In a high-vacuum gate valve a round gate rolls sideways over its seat. Something must halt it centred on the bore, and ramps then press it down. Datum: the bore's axis and the seat's face.

- Gate: stainless, 174 mm in diameter and 8 mm thick. Its underside is 2.5 mm above the seat when it arrives and on the seat when shut.
- Body: stainless, with a flat inner wall 92 mm from the axis, at least 90 mm wide. The part is fixed to it for good.
- Force: 1,710 N from the air cylinder, held while the gate slides down those 2.5 mm against the part.
- Nothing may touch the seat.
- Vacuum: no zinc. PFPE vacuum grease is allowed.
- 30 a year.

The gate's rim reaches 87 mm from the axis and the wall stands at 92 mm, so the part fills a 5 mm gap.

- **Material:** CuSn12 bronze. The gate rubs down it under full force, and stainless on stainless would gall. It holds no zinc.
- **Process:** a block of 5 × 30 × 12 mm, sawn from flat bar and tumbled. It is silver-brazed to the wall with a zinc-free filler, such as 60% silver, 30% copper and 10% tin, since common silver solders hold zinc.
- **Height:** from 2 to 14 mm above the seat. The arriving gate, at 2.5 to 10.5 mm, meets it with its full edge; when shut, 6 of its 8 mm still bear.
- **Joint:** the gate presses the block against the wall, so the braze carries only the rubbing force. With a friction of 0.2 that is 342 N on 30 × 12 mm, or about 1 N/mm².

The model, in CadQuery:

```python
"""Gate stop, about its own middle, which lies 89.5 mm from the bore's axis and 8 mm above the seat.

x runs across the gap between gate and wall, y along the wall, z up from the seat.
"""

import cadquery as cq

GATE_W = 196
GATE_BODY_H = 44
GATE_WALL = 6
GATE_ROOM = (GATE_W - 2 * GATE_WALL, GATE_BODY_H - 2 * GATE_WALL)
GATE_D = 174
GATE_STOP = (30, 12)

result = cq.Workplane("XY").box((GATE_ROOM[0] - GATE_D) / 2, GATE_STOP[0], GATE_STOP[1])
```
